At the undriven end of each conveyor roller, a hub holds the bearing in the roller. Seven go into a vehicle, 420 a year. Take the inner face of the roller's end disc as datum and measure outward. The disc is 3.42 mm thick with a 54.3 mm bore. The 6204 bearing, 20 x 47 x 14 mm, starts at 15.5 mm. Its outer ring turns with the roller and must be tight, while its inner ring slides 3 mm each way on the fixed axle to take up differences in length. A fixed dust cap, 46 mm across, begins at 34 mm. The bearing carries up to 2.9 kN at 32 rpm. The disc is stainless steel 304 and must sit square and firm on the hub.

Hub and disc are welded together. That would pull a finished bearing seat out of round, so the seat is bored to size only after the disc is on. The hub is turned from hollow stainless bar, which welds to the disc without filler trouble and leaves little to bore away.

The outside is 54 mm, to enter the disc. A 57 mm collar, 3 mm long, stops behind the disc and fixes its place. The seat is 46.98 mm, tight on the turning outer ring, and 17 mm deep. The bore behind it is 41 mm, which leaves a shoulder 3 mm high; bearing tables allow 41.4 mm at most. The ring's rounded corner takes 1 to 1.5 mm of the shoulder, so at least 1.5 mm is left for the ring to bear on. A bore of 44 mm would leave a shoulder of 1.5 mm, and 0.5 mm at most to bear on.

The bearing fills 14 mm of the seat. The last 3 mm form a rim that reaches toward the dust cap and stops 1.5 mm short of it, so little dirt finds its way to the bearing's seal.

The model, in CadQuery:

```python
"""Idle hub. z points outward along the roller's axis, from 0 at the rim's outer end; the brief's datum, the disc's inner face, is at z = -32.52."""

import cadquery as cq

CABINET_FACE = 460
TUBE_FRONT = CABINET_FACE + 6
IDLE_DISC_T = 3.42
DISC_IN = 3
HUB_D, HUB_BORE, HUB_COLLAR = 54, 41, 3  # a 6204 allows a bore of 41.4 behind its outer ring
RAIL_FRONT = 500
CAP_L = 6
SHIM_T = 1.9
AXLE_FRONT = RAIL_FRONT - SHIM_T
B6204 = (20, 47, 14, 28.6)
ROLLER_FLOAT = 3
IDLE_HUB_L = AXLE_FRONT - CAP_L - (TUBE_FRONT - DISC_IN - IDLE_DISC_T - HUB_COLLAR)
IDLE_SEAT = B6204[2] + ROLLER_FLOAT
ROLLER_SEAT = B6204[1] - 0.02

# A roller's hub: the bearing seat at z = 0, the collar for the end disc.
result = (
    cq.Workplane("XY")
    .circle(HUB_D / 2)
    .extrude(-IDLE_HUB_L)
    .faces("<Z")
    .workplane()
    .circle(HUB_D / 2 + 1.5)
    .extrude(-HUB_COLLAR)
    .faces(">Z")
    .workplane()
    .cboreHole(HUB_BORE, ROLLER_SEAT, IDLE_SEAT)
    .faces(">Z")
    .edges()
    .chamfer(0.5)
)
```
